This part joins a servo to the cord spool that closes a robot hand's fingers, and sits in the side of the cuff. Datum: the spool's axis and the body's front face; x runs rearward, z away from the cuff.

**Requirements**
- Hold two ball bearings in line: 7 mm outside at x −9 to −6, and 12 mm at x 3.1 to 5.6.
- Clear spool rims of 7.5 mm in front and 10 mm from x −1.7, yet keep slack 0.8 mm line in its grooves.
- Let the closing line out toward −z at x 0.6, with up to 148 N. Lead the opening line from x −3.4 into a 1.6 mm liner going forward.
- Carry a servo 12 mm wide, z −17 to 6. Its ears rest at x 13.8, with screws at z −19.25 and 8.25.
- Bolt to a bracket face at x 6, with M3 threads at y ±10, z −18.5.
- Behind the front face, the cuff's round opening is 28.6 mm wide.
- 40 a year.

The spool's bearings set this shape. The 148 N pull puts 148 × 8.1 / 11.85 = 101 N on the larger one and 47 N on the smaller, which sintered PA12 carries easily. Powder printing also forms the slanting cord way and the side window without tools.

The seats and the bores between them grow toward the rear, so the spool goes in with both bearings already on it. The seats are printed at 6.77 and 11.77 mm, then reamed in line to 6.97 and 11.97 mm. A short relief at each seat's end lets the reamer run out.

Between the seats, the bores clear the spool's rims by 0.3 mm. A 0.8 mm line can't slip through that gap. The window under the spool lets the closing line out and gives access to thread both lines. A plain window from x −5.1 to 3.1 would also bare both 10 mm rims, at x −1.7 to −1.1 and 2.3 to 2.9, over about a third of their way round, and there slack line could jump out of its groove. So the window ends at x 2.3, level with the groove's rear wall, and a rib stays across it from x −1.9 to −1.1, bored to 10.6 mm like the rest. The rib is only 0.8 mm wide and 1.1 mm deep, but nothing bears on it except slack line.

The body is 28 mm wide with a 1.7 mm wall. Two ears, 6 mm thick, meet the bracket, and two bosses, one inside the body and one below it, carry the servo's ears.

The model, in FreeCAD:

```python
"""Actuator housing."""

import math
import FreeCAD as App
import Part
from FreeCAD import Vector

PLAY = 0.3  # between printed faces that move
SEAT = 0.1  # a side, where printed pieces are pushed together or bonded
REAMED = -0.03
STOCK = 0.2  # a reamed hole in nylon is drawn as it is printed, so much under its finished size
TIGHT = STOCK - REAMED
TAP_PILOT = 1.7
M3_CLEAR = 3.4
LINE_D = 0.8
SHEATH_D = 1.8  # the liner's socket is drawn for a sheath this thick, so the 1.6 mm liner has 0.2 mm a side
BEARING_683, BEARING_MR128 = (3, 4.3, 7, 3), (8, 9.1, 12, 2.5)  # bore, over the inner ring, outside, width
BRACKET_X = (35, 39)
POD_X = 33
POD_D = 28
POD_BORE = 24.6
POD_L = 24.5
POD_FRONT = 5.8
POD_NOSE_D, POD_NOSE_L, POD_NOSE_BOSS = 12.8, 10, (7.4, 0.9)
POD_SEAMS, POD_SEAM = (1.7, 3.1), 0.3  # two fine rings behind the front face
POD_RECESS, POD_RIBS, POD_NOTCH = (0.8, 7.2, 9.4), range(-60, 61, 15), (3.4, 3.6)  # depth and radii of the ribbed ring round the nose; notches in the rear rim
POD_VENT_Y, POD_VENT_D, POD_VENT_MOUTH = 9.8, 2.4, (4.2, 1.6)
POD_EAR, POD_EAR_R, POD_EAR_T = (10, -18.5), 3.2, 6
GRIP_X = (6, 9.5, 33.5)
GRIP_W = 12
GRIP_Z = (-17, 6)
GRIP_EAR_X = (13.8, 15.4)
GRIP_HOLES = (-19.25, 8.25)
SPOOL_X = (-8.8, 5.8)
SPOOL_SEATS = (-6, 3.1)
SPOOL_GROOVES = (-5.1, -1.1)
SPOOL_GROOVE_W = 3.4
SPOOL_D = (7.5, 10)
WINDOW_RIB = 0.8  # width of the rib over the spool's middle rim
LINE_HOLE = 1.2
SPOOL_CORE = 4.6


def across(corners, x0, x1):
    """A prism along x through corners (y, z)."""
    points = [Vector(x0, y, z) for y, z in corners]
    return Part.Face(Part.makePolygon(points + points[:1])).extrude(Vector(x1 - x0, 0, 0))


def block(x0, x1, y0, y1, z0, z1):
    return Part.makeBox(x1 - x0, abs(y1 - y0), z1 - z0, Vector(x0, min(y0, y1), z0))


def boss(start, end, d):
    """A cylinder from one point to another."""
    way = Vector(end) - Vector(start)
    return Part.makeCylinder(d / 2, way.Length, Vector(start), way)


def polar(radius, angle):
    """y and z at an angle from the top, toward +y."""
    return radius * math.sin(math.radians(angle)), radius * math.cos(math.radians(angle))


def along(way, share):
    start, end = way
    return start + (end - start) * share


OPENING_X = SPOOL_GROOVES[0] + SPOOL_GROOVE_W / 2
LINE_R = (SPOOL_CORE + LINE_D) / 2
NOSE_MOUTH, NOSE_STEP, NOSE_BOSS = (Vector(OPENING_X - 0.2, -2.7, LINE_R), Vector(-9.4, -7.4, 3.3)), 0.45, 4.2  # the socket for the opening line's liner
SPOOL_BEARINGS = [(SPOOL_SEATS[0] - BEARING_683[3], BEARING_683), (SPOOL_SEATS[1], BEARING_MR128)]
SEAT_RELIEF = 0.6  # the reamer runs out in it

r, nose, ear_x, (y, z), (deep, r0, r1), half = POD_D / 2, POD_NOSE_D / 2, BRACKET_X[1] - POD_X, POD_EAR, POD_RECESS, GRIP_W / 2 + 2 * SEAT

# Half section of the pod, with the nose's rim rounded
rim = 1.2
seams = [corner for x in POD_SEAMS for corner in ((x - POD_SEAM, r), (x, r - POD_SEAM), (x + POD_SEAM, r))]
corners = [(-POD_NOSE_L + rim, nose), (0, nose), (0, r - 1), (1, r), *seams, (POD_L, r), (POD_L, 0), (-POD_NOSE_L, 0), (-POD_NOSE_L, nose - rim)]
points = [Vector(u, 0, v) for u, v in corners]
middle = Vector(-POD_NOSE_L + rim - rim * math.sqrt(0.5), 0, nose - rim + rim * math.sqrt(0.5))
arc = Part.Arc(points[-1], middle, points[0]).toShape()
profile = Part.Face(Part.Wire(Part.makePolygon(points).Edges + [arc]))
housing = profile.revolve(Vector(0, 0, 0), Vector(1, 0, 0), 360)

hexagon = across([polar(POD_NOSE_BOSS[0] / math.sqrt(3), a) for a in range(0, 360, 60)], -POD_NOSE_L - POD_NOSE_BOSS[1], -POD_NOSE_L)
hexagon = hexagon.makeFillet(1.5, [e for e in hexagon.Edges if e.BoundBox.XLength > POD_NOSE_BOSS[1] / 2])
housing = housing.fuse(hexagon).removeSplitter()

# The ears and the web between them
web = across([(-y - POD_EAR_R, z), (-y - POD_EAR_R, -4.6), (0, -10), (y + POD_EAR_R, -4.6), (y + POD_EAR_R, z), (y, z - 1), (-y, z - 1)], ear_x, ear_x + POD_EAR_T)
for s in (1, -1):
    web = web.fuse(boss((ear_x, s * y, z), (ear_x + POD_EAR_T, s * y, z), 2 * POD_EAR_R))
housing = housing.fuse(web.removeSplitter()).removeSplitter()

# The ribs stand in the ring round the nose
recess = boss((0, 0, 0), (deep, 0, 0), 2 * r1).cut(boss((0, 0, 0), (deep, 0, 0), 2 * r0))
for angle in POD_RIBS:
    rib = block(0, deep, -0.45, 0.45, r0 - 0.5, r1 + 0.5)
    recess = recess.cut(rib.rotated(Vector(0, 0, 0), Vector(1, 0, 0), angle))
housing = housing.cut(recess)

for s in (1, -1):
    housing = housing.cut(block(POD_L - POD_NOTCH[0], POD_L, s * (r - 0.8), s * POD_D, -POD_NOTCH[1], 0))
    housing = housing.cut(boss((ear_x, s * y, z), (ear_x + POD_EAR_T, s * y, z), M3_CLEAR))
    housing = housing.cut(boss((0, s * POD_VENT_Y, 0), (POD_FRONT, s * POD_VENT_Y, 0), POD_VENT_D))
    housing = housing.cut(boss((0, s * POD_VENT_Y, 0), (POD_VENT_MOUTH[1], s * POD_VENT_Y, 0), POD_VENT_MOUTH[0]))

# Room for the servo, and a boss for each of its ears
housing = housing.cut(boss((POD_FRONT, 0, 0), (POD_L, 0, 0), POD_BORE))
housing = housing.fuse(boss((ear_x, 0, GRIP_HOLES[0]), (GRIP_EAR_X[0], 0, GRIP_HOLES[0]), 4.6))
housing = housing.fuse(block(POD_FRONT, GRIP_EAR_X[0], -2.5, 2.5, GRIP_Z[1] + PLAY, r - 1)).removeSplitter()
housing = housing.cut(block(GRIP_X[1] - PLAY, POD_L, -half, half, GRIP_Z[0] - 2 * SEAT, 0))
for v in GRIP_HOLES:
    housing = housing.cut(boss((GRIP_EAR_X[0] - 5.6, 0, v), (GRIP_EAR_X[0], 0, v), TAP_PILOT))

# The opening line's liner stops on a step; the bore hugs the spool's rims, so that a slack line stays in its groove
housing = housing.fuse(boss(along(NOSE_MOUTH, 0.2), NOSE_MOUTH[1], NOSE_BOSS)).removeSplitter()
housing = housing.cut(boss(along(NOSE_MOUTH, -0.2), NOSE_MOUTH[1], LINE_HOLE))
housing = housing.cut(boss(along(NOSE_MOUTH, NOSE_STEP), NOSE_MOUTH[1], SHEATH_D + 2 * SEAT))
housing = housing.cut(boss((SPOOL_X[0] - 0.8, 0, 0), (0, 0, 0), BEARING_683[1] + 0.7))
for d, x in zip(SPOOL_D, (SPOOL_SEATS[0], SPOOL_GROOVES[0] + SPOOL_GROOVE_W - PLAY)):
    housing = housing.cut(boss((x, 0, 0), (POD_FRONT, 0, 0), d + 2 * PLAY))
for x, (_, _, outside, _) in SPOOL_BEARINGS:
    housing = housing.cut(boss((x, 0, 0), (POD_FRONT, 0, 0), outside - TIGHT))
    housing = housing.cut(boss((x, 0, 0), (x + SEAT_RELIEF, 0, 0), outside + PLAY))

# Window for the closing line, and for threading both. It bares the grooves alone: a rib stays over the middle rim, and the wall over the rear one
for x0, x1 in ((SPOOL_GROOVES[0], SPOOL_GROOVES[1] - WINDOW_RIB), (SPOOL_GROOVES[1], SPOOL_GROOVES[1] + SPOOL_GROOVE_W)):
    housing = housing.cut(across([(-4.6, -2), (-7, -r - 1), (7, -r - 1), (4.6, -2)], x0, x1))

result = housing.removeSplitter()
Part.show(result)
```
